This is the body that turns on a 30 kg robot's waist and carries its shoulder. Datum: the waist axis at floor level, x forward.

- Waist reducer, from below: seat at height 391, flange 244, pilot 204, twelve M10 on 226. Its motor stands above, face at 485.
- Shoulder axis: level, along y, at x 230, height 570. The same reducer seats at y −45, facing −y; its motor's face is at y 49.
- Both motors: pilot 110, four M8 on 145. Grease between reducer and motor must stay there.
- The upper arm's inner face runs at y −90. A pin on it under a 38 mm sleeve, 13 long, at radius 143 and 4° ahead of the arm's line, must be stopped just past 75° back and 157° forward from upright.
- A steel stop dog, 30 wide, sits in the back on a face at x −136, with two M10 at heights 360 and 398.
- An M12 lifting eye at x 60, y 135 takes 150 kg.
- Two conduit brackets stand on the face at 485: one on two M6 at x −100, y ±12, the other on two M5 at x −32, y 110 and x −52, y 130.
- Fixed parts to clear below: a ring 290 across, its top at 346, and a stop pin at x 168, its top at 342.

Each drive peaks at 2100 N m. 300 a year.

Two closed grease rooms at right angles, joined by a stiff web, call for a cored casting. Ductile iron takes the stop blows, and sand moulds suit 300 a year. It is cast on its side with three cores.

Each room lies between a reducer seat and a motor pad 94 apart. The motors' threads end in bosses about 24 across, so they stay blind and grease cannot creep out along them. O-ring grooves surround the pilots.

A drum 300 across takes the waist reducer. The shoulder boss leaves a rim of about 12 round the reducer's recess. Twelve M10 on 226 carry 2100 / (12 × 0.113) = 1.5 kN each by friction.

Two cast lugs reach to y −87, 3 short of the arm, and overlap the pin's sleeve. The dog sits in a milled slot 14 deep, whose walls take its side load. A boss, which draft narrows from 40 at the parting to 33 at the eye, carries the lifting eye. Five set-ups on the mill finish it.

CAD program (CadQuery, mm):

```python
"""Turret."""

import math
import cadquery as cq

SHOULDER_X, SHOULDER_Z = 230, 570  # J2, ahead of J1 and above the floor
DRAFT, STOCK, LEAD_IN = 1.5, 3, 0.6  # foundry draft, machining stock, chamfer of a seat
PITCH = {3: 0.5, 4: 0.7, 5: 0.8, 6: 1, 8: 1.25, 10: 1.5, 12: 1.75, 14: 2, 16: 2}
GLAND_DEPTH = 1.6
GLAND_WIDTH = 2.7
ZERO_SLOT = 8  # each axis has a pair of these, or of pin holes, which a gauge lines up in the transport pose


def level(z, way=1, at=(0, 0)):
    return cq.Plane((*at, z), (1, 0, 0), (0, 0, way))


def side(y, way, at=(0, 0)):
    return cq.Plane((at[0], y, at[1]), (1, 0, 0), (0, way, 0))


def end(x, way, at=(0, 0)):
    return cq.Plane((x, *at), (0, way, 0), (way, 0, 0))


def shifted(plane, lift, angle=0):
    """The plane, moved along its normal and turned about it."""
    return cq.Workplane(plane).transformed(rotate=(0, 0, angle), offset=(0, 0, lift)).plane


def polar(radius, angle):
    return radius * math.cos(math.radians(angle)), radius * math.sin(math.radians(angle))


def bolt_circle(d, count, start=0):
    return [polar(d / 2, start + 360 * k / count) for k in range(count)]


def oblong(x0, x1, y0, y1, radius):
    return [(x0, y0, radius), (x1, y0, radius), (x1, y1, radius), (x0, y1, radius)]


def outline(corners, plane):
    """A closed wire within corners (x, y) or (x, y, radius)."""
    points = [cq.Vector(c[0], c[1]) for c in corners]
    path, last = cq.Workplane(plane), None
    for k, corner in enumerate(corners):
        tip, radius = points[k], corner[2] if len(corner) > 2 else 0
        back, ahead = (points[k - 1] - tip).normalized(), (points[(k + 1) % len(points)] - tip).normalized()
        half = back.getAngle(ahead) / 2
        start, stop = tip + back * (radius / math.tan(half)), tip + ahead * (radius / math.tan(half))
        if last is None:
            path = path.moveTo(start.x, start.y)
        elif (start - last).Length > 1e-6:
            path = path.lineTo(start.x, start.y)
        if radius:
            middle = tip + (back + ahead).normalized() * (radius / math.sin(half) - radius)
            path = path.threePointArc((middle.x, middle.y), (stop.x, stop.y))
        last = stop
    return path.close()


def turned(profile, plane):
    """A body of revolution about the plane's normal, from corners (radius, height)."""
    return outline(profile, cq.Plane(plane.origin, plane.xDir, plane.yDir * -1)).revolve(360, (0, 0, 0), (0, 1, 0))


def seat(floor, d, height, fit=False):
    """Cutter of a round machined face or bore, down to its floor; a fit has a lead-in at its mouth."""
    r = d / 2
    mouth = [(r, height - LEAD_IN), (r + LEAD_IN, height)] if fit else [(r, height)]
    return turned([(0, 0), (r, 0), *mouth, (0, height)], floor)


def flat(floor, corners, height):
    """Cutter of a machined face or pocket within corners (x, y, radius)."""
    return outline(corners, floor).extrude(height)


def zero_slot(face, angle, radius):
    return flat(shifted(face, -ZERO_SLOT, angle), oblong(radius, radius + 14, -ZERO_SLOT / 2, ZERO_SLOT / 2, 2.25), ZERO_SLOT)


def gland(floor, spigot):
    return seat(shifted(floor, -GLAND_DEPTH), spigot + 2 * GLAND_WIDTH, GLAND_DEPTH)


def tapped(body, face, at, size, depth, pitch=0):
    """Cuts like tapped holes into the body, down from a face."""
    pitch = pitch or PITCH[size]
    tapping_drill, pilot = round(size - pitch, 1), depth + math.ceil(2.5 * pitch)
    return body.copyWorkplane(cq.Workplane(face)).pushPoints(at).cboreHole(tapping_drill, size, depth, pilot)


class Servo:
    def __init__(self, pilot, circle, screw):
        self.pilot, self.circle, self.screw = pilot, circle, screw


SERVO_2000 = Servo(pilot=110, circle=145, screw=8)


class Cycloid:
    def __init__(self, d, flange, circle, count, screw, body, face):
        self.d, self.flange, self.body, self.face = d, flange, body, face
        self.circle, self.count, self.screw = circle, count, screw


CYCLOID_110 = Cycloid(d=244, flange=25, circle=226, count=12, screw=10, body=204, face=50)
CASE_START = 15  # first screw of each case ring
CARRIER_RECESS = 5  # a carrier's pilot in what it drives
MOTOR_TO_SEAT = 94
PEDESTAL_TOP = 328
RING_D = 290
RING_THICK = 18
J1_SEAT = PEDESTAL_TOP + RING_THICK - CARRIER_RECESS + CYCLOID_110.face
J1_MOTOR_Z, J1_MOTOR_TURN = J1_SEAT + MOTOR_TO_SEAT, 70
SKIRT_Z, DRUM_R, NOSE_Z, NOSE_FRONT, WEB_BACK = 348, 150, 343, 209, 82
RING_FACE_Y = -70
J2_SEAT_Y = RING_FACE_Y + CYCLOID_110.flange
J2_MOTOR_Y = J2_SEAT_Y + MOTOR_TO_SEAT
SHOULDER_R, SHOULDER_FAR, WEB_NEAR, LUG_Y = 138, 36, 64, -87
SHOULDER = (SHOULDER_X, SHOULDER_Z)
J1_UNIT, J2_UNIT = level(J1_SEAT, -1), side(J2_SEAT_Y, -1, SHOULDER)
J1_MOTOR_PAD = shifted(level(J1_MOTOR_Z), 0, J1_MOTOR_TURN)
J2_MOTOR_PAD = shifted(side(J2_MOTOR_Y, 1, SHOULDER), 0, 180)
DOG_X, DOG_WIDTH, DOG_BOLTS = -136, 30, (398, 360)  # it is let into the drum's back
DOG_FACE = end(DOG_X, -1)
TURRET_EYE, TURRET_EYE_BOSS = (60, 135), 20
TURRET_EYE_SEAT = level(J1_MOTOR_Z - 2, 1, TURRET_EYE)
BRANCH_AT = shifted(level(J1_MOTOR_Z, 1, (-62, 100)), 0, 45)  # the bracket at which the conduits of J1 and J2 end
BRANCH_BOLTS = [(28, -14), (28, 14)]
HANGER_BOLTS = [(-100, -12), (-100, 12)]
PLUG_RADIUS, MOTOR_BOSS = 76, (24, 26)  # grease plugs beside the motors, and the bosses that keep the motors' threads blind


def case_threads(body, unit, size):
    return tapped(body, unit, bolt_circle(size.circle, size.count, CASE_START), size.screw, 20)


def motor_threads(body, pad, servo, depth):
    return tapped(body, pad, bolt_circle(servo.circle, 4, 45), servo.screw, depth)


def grease_ports(body, pad, *angles):
    return tapped(body, pad, [polar(PLUG_RADIUS, a) for a in angles], 10, 22, 1)


def cycloid_seats(unit, size, recess):
    return [seat(unit, size.d + 4, recess),  # case recess
            seat(unit, size.d - 2, STOCK),  # case seat
            seat(shifted(unit, -30), size.body, 30, True),  # case pilot
            gland(unit, size.body)]


def motor_seats(pad):
    return [seat(shifted(pad, -22), SERVO_2000.pilot, 22, True), gland(pad, SERVO_2000.pilot)]


TURRET_UNDER = [
    flat(level(NOSE_Z, -1), oblong(110, 250, -100, 100, 10), STOCK + 2),  # nose
    seat(level(SKIRT_Z, -1), 2 * DRUM_R + 4, SKIRT_Z - NOSE_Z + STOCK + 2),  # skirt
    *cycloid_seats(J1_UNIT, CYCLOID_110, J1_SEAT - SKIRT_Z),
    zero_slot(level(SKIRT_Z, -1), -90, RING_D / 2 - 5), zero_slot(level(NOSE_Z, -1), 0, NOSE_FRONT - 8)]
TURRET_ABOVE = [
    flat(shifted(level(J1_MOTOR_Z), 0, -90), oblong(-190, 125, -150, WEB_BACK - 1, 40), STOCK + 2),  # motor pad
    *motor_seats(J1_MOTOR_PAD),
    seat(TURRET_EYE_SEAT, 32, 2)]
TURRET_NEAR = [*cycloid_seats(J2_UNIT, CYCLOID_110, CYCLOID_110.flange), zero_slot(side(RING_FACE_Y, -1, SHOULDER), 90, SHOULDER_R)]
TURRET_FAR = [seat(J2_MOTOR_PAD, 184, STOCK), *motor_seats(J2_MOTOR_PAD)]
TURRET_BACK = [flat(DOG_FACE, oblong(-DOG_WIDTH / 2, DOG_WIDTH / 2, 335, 417, 6.5), DRUM_R + DOG_X)]  # dog slot
HANGER_HALF = 24


def drawn(corners, near, far):
    """An outline in x and z, drawn out with draft to both sides of the parting at y = 0."""
    parting = outline(corners, side(0, -1)).val()
    block = cq.Workplane("XY")
    for reach in (-near, far):
        if reach:
            inset = abs(reach) * math.tan(math.radians(DRAFT))
            tip = parting.offset2D(-inset, "intersection")[0].moved(cq.Location((0, reach, 0)))
            block = block.union(cq.Workplane(obj=cq.Solid.makeLoft([parting, tip])))
    return block


def turret_flare():
    """The blend in which the web's near face runs out on the drum."""
    ridge = [(60, -138, 400), (68, -130, 428), (78, -106, 450), (84, -84, 470), (88, -68, 492), (92, -60, 520)]
    wires = [outline([(WEB_BACK + 2, -10), (x, y, 10), (172, -52, 20), (172, -10)], level(z)).val() for x, y, z in ridge]
    return cq.Workplane(obj=cq.Solid.makeLoft(wires))


def turret_body():
    low, top = NOSE_Z - STOCK - 2, J1_MOTOR_Z + STOCK + 2
    web = drawn([(WEB_BACK, low + 0.5), (260, low + 0.5), (260, 560), (150, 640), (WEB_BACK, 602, 10)], WEB_NEAR, SHOULDER_FAR - 4)
    web = web.intersect(cq.Workplane(level(300, 1, (NOSE_FRONT - 100, 0))).circle(100).extrude(400))  # the nose is round
    back, front = TURRET_EYE[0] - TURRET_EYE_BOSS, TURRET_EYE[0] + TURRET_EYE_BOSS
    return (
        turned([(0, low - 2), (DRUM_R, low - 2), (DRUM_R, 434, 22), (90, 478, 8), (90, top + 2), (0, top + 2)], level(0))
        .intersect(drawn(oblong(-170, 170, low, top, 0), 170, 170))
        .union(web)
        .union(turret_flare())
        .union(drawn([(-114, 440), (-70, 440), (-70, top - 0.5), (-114, top - 0.5, 4)], HANGER_HALF + 2, HANGER_HALF + 2))  # the hanger's boss
        .union(drawn([(-80, 410), (-16, 410), (-16, top - 0.5, 4), (-80, top - 0.5, 4)], 0, 140))  # the branch bracket's boss
        .union(drawn([(back, 436), (front, 436), (front, top - 0.5, 4), (back, top - 0.5, 4)], 0, TURRET_EYE[1] + TURRET_EYE_BOSS))  # the eye bolt's boss
        .union(turned([(0, RING_FACE_Y), (SHOULDER_R - 2, RING_FACE_Y, 4), (SHOULDER_R, 0), (SHOULDER_R - 1, SHOULDER_FAR, 16), (90, SHOULDER_FAR, 6),
                       (88, J2_MOTOR_Y + STOCK), (0, J2_MOTOR_Y + STOCK)], side(0, 1, SHOULDER)))
        .union(drawn(oblong(210, 272, 690, 713, 4), -RING_FACE_Y - 1, 18))  # mastering pad
        .union(drawn([(196, 443), (208, 421, 5), (222, 405, 5), (255, 405, 5), (255, 443), (230, 442)], -LUG_Y, 18))  # forward stop
        .union(drawn([(WEB_BACK + 1, 540, 4), (100, 540, 4), (105, 593, 2), (WEB_BACK + 1, 597, 2)], -LUG_Y, 0))  # backward stop, its face radial
    )


def cycloid_core(unit, size, recess, pad, radius, wall=18):
    """The grease room between a reducer and its motor, with a print at each end."""
    mouth, pilot, neck = size.d / 2 - 1, size.body / 2 - STOCK, SERVO_2000.pilot / 2 - STOCK
    back = -MOTOR_TO_SEAT
    core = turned([(0, recess + 45), (mouth - 2, recess + 45), (mouth, recess + 1), (mouth, STOCK), (pilot, STOCK), (pilot, -28), *radius,
                   (neck, back + wall), (neck, back - 16), (neck - 2, back - 45), (0, back - 45)], unit)
    boss = [(0, 0), (0, -MOTOR_BOSS[1]), (MOTOR_BOSS[0] / 2 - 2, -MOTOR_BOSS[1], 3), (MOTOR_BOSS[0] / 2 + 2, 0)]
    for at in bolt_circle(SERVO_2000.circle, 4, 45):
        core = core.cut(turned(boss, cq.Plane(pad.toWorldCoords(at), pad.xDir, pad.zDir)))
    return core


def turret_cores():
    waist = cycloid_core(J1_UNIT, CYCLOID_110, J1_SEAT - NOSE_Z + 5, J1_MOTOR_PAD, [(137, -28, 4), (137, -38, 4), (84, -76, 6)])
    waist = waist.cut(outline(oblong(DOG_X - 10, DOG_X + 10, -28, 28, 6), level(400)).extrude(50))  # boss behind the dog's slot
    nose = outline([(160, -48, 8), (181, -48, 8), (197, -5, 40), (195, 20, 8), (160, 20, 8)], level(300)).extrude(120)
    nose = nose.faces(">Z").edges().fillet(6)
    shoulder = cycloid_core(J2_UNIT, CYCLOID_110, CYCLOID_110.flange, J2_MOTOR_PAD, [(125, -28, 6), (125, -69, 10), (86, -69, 6), (80, -76, 6)])
    return waist, shoulder, nose


turret = turret_body()
for cutter in (*turret_cores(), *TURRET_UNDER, *TURRET_ABOVE, *TURRET_NEAR, *TURRET_FAR, *TURRET_BACK):
    turret = turret.cut(cutter)

turret = case_threads(turret, J1_UNIT, CYCLOID_110)
turret = motor_threads(turret, J1_MOTOR_PAD, SERVO_2000, 15)
turret = grease_ports(turret, J1_MOTOR_PAD, 90, 180)
turret = tapped(turret, level(J1_MOTOR_Z), HANGER_BOLTS, 6, 13)
turret = tapped(turret, BRANCH_AT, BRANCH_BOLTS, 5, 12)
turret = tapped(turret, TURRET_EYE_SEAT, [(0, 0)], 12, 24)
turret = case_threads(turret, J2_UNIT, CYCLOID_110)
turret = motor_threads(turret, J2_MOTOR_PAD, SERVO_2000, 15)
turret = grease_ports(turret, J2_MOTOR_PAD, 90, 270)
turret = tapped(turret, DOG_FACE, [(0, z) for z in DOG_BOLTS], 10, 19)

result = turret
```
